- Seals a flat cover on a robot's elbow against dust and water jets (IP65).
- Housing: machined ring face, with an opening of Ø114 and an outside of about Ø137.5.
- Six collars, Ø6 and 1 mm high, stand on that face on a Ø122 circle, evenly spaced. The cover is screwed down on them, so the gap is always 1 mm.
- Cover: aluminium disc, Ø137 x 3, held by six M3 screws. It must not bow noticeably between them.
- Inside the opening is a servo motor; nothing comes near the ring face.
- It should stay in place while the cover is put on, and be easy to replace at service.
- 300 a year.

The gap is fixed at 1 mm, so the question is what fills it without lifting a 3 mm cover between screws about 61 mm apart. Solid rubber is too stiff for that. I use closed-cell foam, 1.5 thick, which is squeezed by a third. At 35 kPa for a quarter of squeeze, the 44 cm² that lie on the ring face push with about 153 N, or some 25 N a screw. At a third it is at least a third more, about 204 N or 34 N a screw. Even a strip of the cover as wide as the ring face, 11.5 mm, and resting freely on two screws would bow by only some 0.06 mm under that.

The outside is Ø137, like the cover. The bore is Ø112, slightly smaller than the opening. This leaves 2 mm of foam inside each collar hole, so the holes stay closed rings and don't tear out; outside them there are 4.5 mm. The seal runs unbroken round the outer side of every screw. The screw holes in the cover lie inside that band, and of the 2 mm web behind them only 1 mm rests on the ring face. That is too little to stop water that creeps past a screw's head, so the six screws go in with liquid sealant under their heads.

The six Ø6 holes slip over the collars, which hold the ring in place without glue. It is cut from sheet with a plotter's knife, so no die is needed for 300 a year. A laser is ruled out: nitrile foam is often blended with PVC, which gives off hydrogen chloride when it burns.

The model, in CadQuery:

```python
"""J3 gasket."""

import cadquery as cq

GASKET = 1.5  # closed-cell nitrile foam, 35 kPa at a squeeze of a quarter
COLLAR_D = {3: 6, 4: 7}  # by thread: covers and caps are screwed down on collars as high as the gasket's gap
J3_COVER_D = 137
J3_GASKET_BORE = 112  # leaves a web inside the collars

result = (
    cq.Workplane("XY")
    .circle(J3_COVER_D / 2)
    .circle(J3_GASKET_BORE / 2)
    .polarArray(122 / 2, 30, 360, 6)
    .circle(COLLAR_D[3] / 2)
    .extrude(GASKET)
)
```
